- Carries one side of a robot's wrist in its fork, and lets a drive shaft pass through to the wrist's inside.
- Distances are from the wrist centre, outward along the bend axis.
- Wrist body: boss Ø44 with its face at 40, bore Ø27, and four M3 threads on Ø33.5.
- Fork: holds a ball bearing, 40 x 52 x 7, between 40 and 47. The inner ring turns with the wrist.
- Drive shaft: Ø8, up to about 4400 rpm, on two ball bearings of 8 x 16 x 5. A mitre gear sits against the inner one at 25; a pulley's hub starts at 54.
- Radial load on the fork's bearing: up to 450 N.
- The mitre gears must stay in line under load.
- Fitted from outside, once the wrist is in the fork.
- 300 a year.

Two sets of bearings share one axis here, and the mitre gears suffer if they don't agree. So I turn all the seats on one piece of C45.

A spigot of 26.96 enters the wrist's bore by 15 mm and centres the part. Next comes a 40.01 seat for the fork's bearing, a light press. A Ø43 rim, 3 thick, closes it off, so the inner ring is held between this rim and the wrist's boss. The load passes straight into the boss, with hardly any overhang.

Inside, a 16 mm seat at each end takes the shaft's bearings, with a Ø14 bore between them that leaves a shoulder for each. Their middles are 20 mm apart, as far as the gear at 25 and the part's end at 50 allow. The pulley's hub is 4 mm further out.

Four 3.4 holes run lengthwise under the bearing seat. They leave 1.55 mm of steel below the ring, and this strip carries the bearing's load. It is enough: with all 450 N on the strip over one hole, 3.4 wide and 7 long, the bending stress is 450 x 3.4 / 8 / (7 x 1.55² / 6), about 70 MPa, and C45 yields above 300.

CAD program (build123d, mm):

```python
"""Trunnion."""

import math
from typing import NamedTuple
from build123d import *

WAYS = {"+X": (1, 0, 0), "-X": (-1, 0, 0), "+Y": (0, 1, 0), "-Y": (0, -1, 0), "+Z": (0, 0, 1), "-Z": (0, 0, -1)}
PITCH = {3: 0.5, 4: 0.7, 5: 0.8, 6: 1, 8: 1.25, 10: 1.5, 12: 1.75, 32: 1.5}
TAP_DRILL = {3: 2.5, 4: 3.3, 5: 4.2, 6: 5, 8: 6.8, 10: 8.5, 12: 10.2, 32: 30.5}
CLEAR = {3: 3.4, 4: 4.5, 5: 5.5, 6: 6.6, 8: 9, 10: 11, 12: 13.5}
PILOT_PITCHES = 3  # a blind thread is drilled this much deeper
POINT = 0.3  # height of a drill's point, in diameters
REAM_STOCK = 0.2
LEAD_IN = 0.5


def face(way, level=0, point=(0, 0)):
    """The plane that looks along way, at that level of its axis; point gives the two other coordinates in the order x, y, z."""
    origin = list(point)
    origin.insert("XYZ".index(way[1]), level)
    return Plane(tuple(origin), x_dir=(0, 1, 0) if way[1] == "X" else (1, 0, 0), z_dir=WAYS[way])


def polar(r, angle, centre=(0, 0)):
    return centre[0] + r * math.cos(math.radians(angle)), centre[1] + r * math.sin(math.radians(angle))


def ring(pcd, count, start=0, centre=(0, 0)):
    return [polar(pcd / 2, start + 360 * k / count, centre) for k in range(count)]


class Holes(NamedTuple):
    """Like holes in the face that looks along way. kind: through, blind, ream (through), dowel (reamed, blind), tap (blind) or tap through; sink: a counterbore's diameter and depth; cone: a countersink's diameter."""

    way: str
    level: float
    points: list
    d: float
    depth: float
    kind: str = "through"
    sink: tuple = (0, 0)
    cone: float = 0

    def seats(self, lift=0):
        """Where the screws bear, lift above the face or the counterbore's floor."""
        return [face(self.way, self.level, p).offset(lift - self.sink[1]).location for p in self.points]

    def drilled(self):
        """Diameter of the drill, and the depth of its full diameter."""
        if self.kind == "tap":
            return TAP_DRILL[self.d], self.depth + PILOT_PITCHES * PITCH[self.d]
        if self.kind in ("ream", "dowel"):
            return round(self.d - REAM_STOCK, 1), self.depth + 0.5 * (self.kind == "dowel")
        return TAP_DRILL[self.d] if self.kind == "tap through" else self.d, self.depth

    def threads(self):
        return [{"male": False, "d": self.d, "pitch": PITCH[self.d], "from": tuple(at.position), "to": tuple((at * Pos(0, 0, -self.depth)).position)} for at in self.seats()]


class Turned(NamedTuple):
    """A turned shape along z: outside and inside are (diameter, from z, to z), rising; a step with two diameters is a cone."""

    outside: list
    inside: list = []
    edge: float = LEAD_IN

    def outline(self):
        """The half section as (r, z), counter-clockwise, with its outer corners chamfered."""
        corners = []
        for steps, order in ((self.outside, 1), (self.inside or [(0, self.outside[0][1], self.outside[-1][2])], -1)):
            side = [p for d, z0, z1 in steps for p in zip(((d[0] / 2, d[1] / 2) if isinstance(d, tuple) else (d / 2, d / 2)), (z0, z1))]
            corners += [p for k, p in enumerate(side) if k == 0 or p != side[k - 1]][::order]
        points = []
        for a, b, c in zip(corners[-1:] + corners, corners, corners[1:] + corners[:1]):
            before, after = (Vector(b) - Vector(a)).normalized(), (Vector(c) - Vector(b)).normalized()
            if b[0] > 0 and before.cross(after).Z > 0.99 and min(math.dist(a, b), math.dist(b, c)) > 2 * self.edge > 0:
                points += [tuple(Vector(b) - before * self.edge)[:2], tuple(Vector(b) + after * self.edge)[:2]]
            else:
                points.append(b)
        return points


PLAY = 0.04  # of pilots and spigots, off the shaft
MITRE_BACK = 25
J5_BEARING, CROSS_BEARING = (40, 52, 7), (8, 16, 5)
TRUNNION_Y = 40
TRUNNION_D = 27
TRUNNION_BOSS = 44
TRUNNION_THREADS = Holes("+Y", TRUNNION_Y, ring(33.5, 4, 45), 3, 8, "tap")
TRUNNION_END = TRUNNION_Y + J5_BEARING[2] + 3
CROSS_BEARINGS_Y = (MITRE_BACK, TRUNNION_END - CROSS_BEARING[2])
TRUNNION = Turned([(TRUNNION_D - PLAY, MITRE_BACK, TRUNNION_Y), (J5_BEARING[0] + 0.01, TRUNNION_Y, TRUNNION_END - 3), (TRUNNION_BOSS - 1, TRUNNION_END - 3, TRUNNION_END)], [(CROSS_BEARING[1], MITRE_BACK, MITRE_BACK + CROSS_BEARING[2]), (14, MITRE_BACK + CROSS_BEARING[2], CROSS_BEARINGS_Y[1]), (CROSS_BEARING[1], CROSS_BEARINGS_Y[1], TRUNNION_END)], 0.3)
TRUNNION_HOLES = Holes("+Z", TRUNNION_END, TRUNNION_THREADS.points, CLEAR[3], TRUNNION_END - TRUNNION_Y)


def spin(points, on=Plane.XY, mode=Mode.ADD, rounds=()):
    """Revolves a half section (r, z) about the normal of a plane; rounds are (corner number, radius)."""
    with BuildSketch(Plane(on.origin, x_dir=on.x_dir, z_dir=-on.y_dir)) as half:
        with BuildLine():
            Polyline(*points, close=True)
        make_face()
        for corner, radius in rounds:
            fillet(half.vertices().sort_by_distance(points[corner])[0], radius)
    return revolve(half.sketch, Axis(on.origin, on.z_dir), mode=mode)


def drill(*patterns):
    """Cuts patterns of holes: threads at their major diameter, blind holes with the drill's point."""
    for holes in patterns:
        r, (pilot, deep) = holes.d / 2, holes.drilled()
        if holes.cone:
            section = [(0, 0), (holes.cone / 2, 0), (r, r - holes.cone / 2)]
        elif holes.sink[0]:
            section = [(0, 0), (holes.sink[0] / 2, 0), (holes.sink[0] / 2, -holes.sink[1]), (r, -holes.sink[1])]
        else:
            section = [(0, 0), (r, 0)]
        section.append((r, -holes.depth))
        if holes.kind in ("tap", "dowel"):
            section += [(pilot / 2, -holes.depth), (pilot / 2, -deep)]
        section.append((0, -deep - POINT * pilot * (holes.kind in ("tap", "dowel", "blind"))))
        with BuildPart(mode=Mode.PRIVATE) as cutter:
            spin(section)
        with Locations(*[face(holes.way, holes.level, p) for p in holes.points]):
            add(cutter.part, mode=Mode.SUBTRACT)


def turned(shape, *patterns):
    with BuildPart() as piece:
        spin(shape.outline())
        drill(*patterns)
    return piece.part


result = turned(TRUNNION, TRUNNION_HOLES)
```
